A prosthetic thumb swings on this pin, which also squeezes the joint so that it stays where it's put. Measure from the middle of the joint. The fixed tongue is 11 mm wide, with a 0.5 mm friction washer on each flank, and the thumb's two cheeks lie outside them. The holes in tongue and cheeks are 4.1 mm.

On one side a stack of shim and disc springs, 8 mm across, ends 10 mm from the middle when it presses with the right force, 195 N. On the other a thin M4 nut, 2 mm thick, bears on the cheek 8.8 mm from the middle and can't turn. The pocket over the springs is 8.3 mm across, and neither end may stand more than 11.5 mm from the middle. The fitter tightens it with the 2 mm hex key used on all the hand's joints. Sweat and mud reach it. We need 50 a year.

The pin is a small round part that must resist sweat and run smoothly in the tongue, so it is turned from stainless 303, which cuts cleanly, and then blackened.

The head is 8 mm across, to cover the disc springs and still drop into the 8.3 mm pocket. It is only 1 mm thick, which keeps it 11 mm from the middle. The shank is 4 mm across and 21 long, and ends level with the head on the other side.

Only the last 3.4 mm is threaded. That covers the 2 mm nut, and only plain metal runs in the tongue. The clamping force is small for an M4 thread: 195 N on 8.8 mm² is 22 MPa. So light a pull can't be trusted to keep the pin from unscrewing as the thumb swings, and neither thread nor nut has a lock of its own, so the pin goes in with medium threadlocker. The drop is put in the nut's thread, which keeps it out of the tongue. The 2 mm key can still turn the pin afterwards, but each later tightening breaks the bond and needs a fresh drop.

The 2 mm hex socket is 1.8 mm deep, so it runs through the thin head into the shank, where about 0.8 mm of metal remains outside its corners. It is broached over a drilled pilot hole. The far end has a 0.4 mm chamfer to find the nut.

The model, in CadQuery:

```python
"""Thumb pivot pin. z = 0 is the head's underside, 10 mm from the middle of the joint, and the head lies toward +z.
It goes in with medium threadlocker, put in the nut's thread."""

import math

import cadquery as cq

M4 = 4
LEAD_IN, DRILL_POINT = 0.4, 0.3  # a 118 degree point is 0.3 diameters long
THUMB_SPAN = 22
PIN_HEAD_D = 8
PIN_HEAD_HIGH = 1
PIN_KEY = 2
PIN_KEY_DEEP = 1.8
PIN_PILOT = (2.05, 2.2)
span = THUMB_SPAN

long, shank, head, (pilot, deep) = span - PIN_HEAD_HIGH, M4 / 2, PIN_HEAD_D / 2, PIN_PILOT
pin = (
    cq.Workplane("XZ")
    .polyline([(0, -long), (shank - LEAD_IN, -long), (shank, LEAD_IN - long), (shank, 0), (head, 0), (head, PIN_HEAD_HIGH), (pilot / 2, PIN_HEAD_HIGH),
               (pilot / 2, PIN_HEAD_HIGH - deep), (0, PIN_HEAD_HIGH - deep - DRILL_POINT * pilot)])
    .close()
    .revolve(360, (0, 0), (0, 1))
)
key = (
    cq.Workplane("XY")
    .workplane(offset=PIN_HEAD_HIGH)
    .polygon(6, PIN_KEY / math.cos(math.pi / 6))
    .extrude(-PIN_KEY_DEEP)
)

result = pin.cut(key)
```
